- Visible end cap of a hip drive. It turns with the leg and is the widest point of the wearer's outfit, so it meets door frames first.
- Datum: hip axis, at the output ring's flat outer face.
- That face is about 78 mm across; an arm, 24 mm wide and level with it, runs straight down from it.
- Six countersunk screw heads lie flush on a 36 mm circle.
- The ring's 24 mm bore is free for 1.8 mm below the face. Behind it lie greased gears, which must be kept from dust and splashes.
- Service staff need to reach the screws.
- Height over the face: 3 mm at most.
- 16,000 are needed a year, in air of up to 35 °C.

No load but knocks reaches this part, so a thin moulding in tough PC-ABS is enough. A ring of adhesive tape holds it: that seals the bore, needs no height for fasteners and peels off when the screws have to be reached.

The outside is a shallow dome, 1.7 mm high in the middle and about 1.1 mm at its edge. A door frame then slides over it, and the drive gains little width. A square edge would be a step 1.1 mm high, on which a frame that comes from the front can catch. So the outer edge has a round of 0.8 mm, along disc and tab alike, and only about 0.35 mm of it stays upright. At 74 mm across, the disc stays 2 mm inside the ring's edge. A tab runs down onto the arm, to 41.5 mm below the axis.

A low ring on the back centres the cap in the bore. It is 23.8 mm across at its root, tapers for easy entry, and is 1.5 mm deep, so it stops 0.3 mm short of the bore's floor.

The part in CadQuery (millimetres):

```python
"""Outer cap. Z points outward along the hip axis, with the ring's outer face at z = 45.8 (OUT_Z1); the arm runs toward -Y."""

import math
import cadquery as cq

SPIGOT_D = 24
OUT_Z1 = 45.8
CAP_R = 37
CAP_TOP = 47.5
DOME_R = 1191.6  # falls 0.85 over a radius of 45
EDGE_R = 0.8  # lets a door frame slide over the edge


def make_outer_cap():
    tab = (
        cq.Workplane("XY", origin=(0, 0, OUT_Z1))
        .polyline([(8.5, -41.5), (10.5, -30), (-10.5, -30), (-8.5, -41.5)])
        .close()
        .extrude(3)
        .edges("|Z and <Y")
        .fillet(3)
    )
    cap = (
        cq.Workplane("XY", origin=(0, 0, OUT_Z1))
        .circle(CAP_R)
        .extrude(3)
        .union(tab)
        .edges("|Z")
        .filter(lambda e: abs(math.hypot(e.Center().x, e.Center().y) - CAP_R) < 0.01 and e.Center().y < -20)
        .fillet(4)
    )
    # the dome; turned so that the sphere's seam stays clear of the round
    dome = cq.Workplane("XZ", origin=(0, 0, CAP_TOP - DOME_R)).sphere(DOME_R)
    cap = cap.intersect(dome).faces("%SPHERE").edges().fillet(EDGE_R)  # along disc and tab
    spigot = (
        cq.Workplane("XZ")
        .polyline([
            (SPIGOT_D / 2 - 1.2, OUT_Z1),
            (SPIGOT_D / 2 - 1.1, OUT_Z1 - 1.5),
            (SPIGOT_D / 2 - 0.3, OUT_Z1 - 1.5),
            (SPIGOT_D / 2 - 0.1, OUT_Z1),
        ])
        .close()
        .revolve(360, (0, 0, 0), (0, 1, 0))
    )
    return cap.union(spigot)  # centres it


result = make_outer_cap()
```
